A robot's turning deck has a round opening in the middle. Below it, a camera looks up at codes. The opening needs a fixed floor that keeps dirt and dropped screws out of the mechanism but lets the camera see.

Datum: the deck's axis and the tops of four posts.
- Posts: M4 threads on a 252 mm circle, at 90 degree spacing, one of them straight forward of the axis.
- They stand inside a bearing ring of 272 mm bore.
- A turning flange, 242 mm outside and 204 mm inside, passes 5 mm above the posts.
- Camera on the axis: at least 100 mm clear view, through a clear acrylic disc 124 mm across and 3 mm thick.
- A sensor with an M18 thread and a 30 mm collar looks up at 60 mm forward, 52 mm left.
- Load: wiping by hand.
- 300 a year, indoors.

Height is the tight dimension here. With 5 mm between the posts and the turning flange, a flat 3 mm sheet leaves a 2 mm gap, and any bent rim would use that up. So the part is a laser-cut disc of S235, zinc plated.

Its 266 mm diameter leaves 3 mm all round inside the bearing ring and puts 7 mm of plate outside each post's centre. The 4.5 mm post holes are far enough out for button-head screws to pass beside the 242 mm flange.

The centre hole is 112 mm. That exceeds the camera's 100 mm and leaves a 6 mm ledge under the acrylic disc for glue. The disc lies on top, inside the flange's opening, where its height does no harm.

The sensor's hole is 18.5 mm. It lies 79 mm from the axis, so the 30 mm collar clears the disc by about 2 mm.

The part in build123d (millimetres):

```python
"""Camera plate."""

import math
from build123d import *

SHEET_T = 3
PANE_HOLE = 112
CAMERA_PLATE_D = 266
CAMERA_POST_PCD = 252
RACK_EYE = (60, 52)
RACK_EYE_D = 18
FREE = {3: 3.4, 4: 4.5, 5: 5.5, 6: 6.6, 8: 9}  # clearance holes
CUT = Mode.SUBTRACT


def polar(r, angle):
    return r * math.cos(math.radians(angle)), r * math.sin(math.radians(angle))


def circle_of(pcd, count, start=0, at=(0, 0)):
    return [(at[0] + x, at[1] + y) for x, y in (polar(pcd / 2, start + 360 * k / count) for k in range(count))]


def holes(points, d):
    """Round holes in the sketch in hand."""
    with Locations(*points):
        Circle(d / 2, mode=CUT)


CAMERA_POST_SPOTS = circle_of(CAMERA_POST_PCD, 4)

with BuildPart() as plate:
    with BuildSketch():
        Circle(CAMERA_PLATE_D / 2)
        holes([(0, 0)], PANE_HOLE)
        holes([RACK_EYE], RACK_EYE_D + 0.5)
        holes(CAMERA_POST_SPOTS, FREE[4])
    extrude(amount=SHEET_T)

result = plate.part
```
